One of two flat sides of a small wooden walking ant. Datum: motor shaft centre, x to the tail, z up, mm.
- The gearbox, 37 × 22.5, lies against it from x −11.2. Standing proud: a 7.2 boss at the datum, a 4 peg at (11.25, 0) on one side of the robot only, and a hook 3.5 × 5.5 at (33, 0).
- M2.5 screws clamp it at (20.5, ±8.75).
- Keep clear of the motor's strap (x 29.5 to 37, z to ±5.8, then on to x 52, z to ±4.8) and its solder tags (x 47 to 49, z to ±7.8).
- Deck: underside at z 14, slots 9.9 × 2.7 at x 9 and 83, notches 2.8 wide ahead of x −11.9.
- Level brace at (83, −3): tab 8 × 2.5.
- 2 mm shafts turn at (64, −12) and (93, −28), with sleeves or collars up to 5 across beside the plate. The second carries 30 mm wheels and brings up to 2 N.
- An 18 mm stick-on eye at (−28.3, 29.2).
- Dry rooms. 40,000 a year.

Everything here is an outline or a hole, so I laser-cut it from 2.5 mm plywood, which fits the deck's 2.7 slots. The peg hole is cut in every plate, so one piece serves both sides.

The deck tabs are 10 long in 9.9 slots and grip by their length. The brace's slot is 7.9 × 2.7 for the same reason. Behind the gearbox one stepped window, 13, 10.5 and 16.5 high, clears the hook, strap and tags and takes little more wood than they need.

Both shafts run in 2.2 holes. A lug of 5 radius leaves 3.9 of wood round the front one, and an 11 wide hind leg leaves 4.4 round the axle. In its own plane 2 N is little for that leg. Sideways knocks are the danger, so its inside corners get 4.5 fillets. The eye sits on an 18 disc at the end of a curved stalk, 5.7 wide, that rises through the deck's notch.

The part in build123d (millimetres):

```python
"""Side plate, drawn lying flat from the motor shaft's centre: the brief's z is y here, and the plywood's middle lies at z 0."""

from build123d import *

LEFT, RIGHT = -1, 1
SIDES = (LEFT, RIGHT)
PLY = 2.5  # basswood model plywood
ROD_D = 2
RUNNING_PLAY = 0.2  # on the diameter of a pin that turns in plywood
SHEET_PLAY = 0.2  # in a slot, for the plywood's thickness
PRESS = 0.1  # interference of collars and plywood tabs; the laser's kerf is set to hold the tabs within 0.05
LEAD_IN = 0.3
RUNNING_HOLE = ROD_D + RUNNING_PLAY
PIVOT = Vector(64, -12)
AXLE = Vector(93, -28)
MOUNT_HOLES = [(20.5, -8.75), (20.5, 8.75)]
MOUNT_D = 3
SHAFT_BOSS_D = 7.2
PEG_D = 4
OUTPUT_STAGE = (0.5, 9, 36)
STEPPED_X = OUTPUT_STAGE[0] * sum(OUTPUT_STAGE[1:]) / 2
HEAD, HEAD_R = (-14, 0.5), 12.6
EYE, EYE_D = Vector(-28.3, 29.2), 18
STALK, STALK_RADII = (-29.5, 13.5), (11.6, 17.3)  # centre and radii of the eye stalk's bow
BELLY = [(-15, -12), (14, -13.3), (85, -7.8)]
DECK_SEAT = 14
TAIL_X, TAIL_H = 104, 9.6
HIP, KNEE, HIND_W = Vector(80.5, 5), Vector(98.5, -16.5), 11
HIND_FILLET = 4.5
LUG_R = 5
DECK_TABS, DECK_TAB_L = (9, 83), 10
BRACE, BRACE_TAB_L = Vector(83, -3), 8
WINDOW = [(29, 40, 13), (40, 45.5, 10.5), (45.5, 52.5, 16.5)]  # from, to, height: round the hook, the strap and the tags
DECK_TOP = DECK_SEAT + PLY


def bar(start, end, width):
    """A round-ended bar between two centres."""
    return SlotCenterPoint((start + end) / 2, end, width, mode=Mode.PRIVATE)


def nearest(vertices, point):
    return vertices.sort_by_distance(Vector(point))[0]


with BuildPart() as plate:
    with BuildSketch() as outline:
        with BuildLine():
            ThreePointArc(*BELLY)
            Polyline(BELLY[-1], (BELLY[-1][0], DECK_SEAT), (STALK[0] + STALK_RADII[0] + 1, DECK_SEAT), BELLY[0])
        make_face()
        with Locations(HEAD):
            Circle(HEAD_R)
        with BuildSketch(mode=Mode.PRIVATE) as stalk:
            Circle(STALK_RADII[1])
            Circle(STALK_RADII[0], mode=Mode.SUBTRACT)
            Polygon((0, -3), (20, -3), (20, 20), (2, 20), align=None, mode=Mode.INTERSECT)
        with Locations(STALK):
            add(stalk.sketch)
        with Locations(EYE):
            Circle(EYE_D / 2)
        with Locations(PIVOT):
            Circle(LUG_R)
        tail = Vector(TAIL_X - TAIL_H / 2, DECK_SEAT - TAIL_H / 2)
        add([bar(HIP, KNEE, HIND_W), bar(KNEE, AXLE, HIND_W), bar(Vector(HIP.X, tail.Y), tail, TAIL_H)])
        for corner in (HIP + (HIND_W, 0), BELLY[-1], KNEE - (HIND_W / 2, 0)):  # under the tail, at the groin and inside the knee
            fillet(nearest(outline.vertices(), corner), HIND_FILLET)
        with Locations([(x, DECK_SEAT) for x in DECK_TABS]):
            Rectangle(DECK_TAB_L, 2 * PLY)
        chamfer([nearest(outline.vertices(), (x + end * DECK_TAB_L / 2, DECK_TOP)) for x in DECK_TABS for end in SIDES], LEAD_IN)
        for start, end, height in WINDOW:
            with Locations(((start + end) / 2, 0)):
                Rectangle(end - start, height, mode=Mode.SUBTRACT)
        with Locations(BRACE):
            Rectangle(BRACE_TAB_L - PRESS, PLY + SHEET_PLAY, mode=Mode.SUBTRACT)
        Circle(SHAFT_BOSS_D / 2 + 0.2, mode=Mode.SUBTRACT)
        with Locations((STEPPED_X, 0)):
            Circle(PEG_D / 2 + 0.25, mode=Mode.SUBTRACT)  # for the gearbox's peg
        with Locations(MOUNT_HOLES):
            Circle(MOUNT_D / 2, mode=Mode.SUBTRACT)
        with Locations(PIVOT, AXLE):
            Circle(RUNNING_HOLE / 2, mode=Mode.SUBTRACT)
    extrude(amount=PLY / 2, both=True)

result = plate.part
```
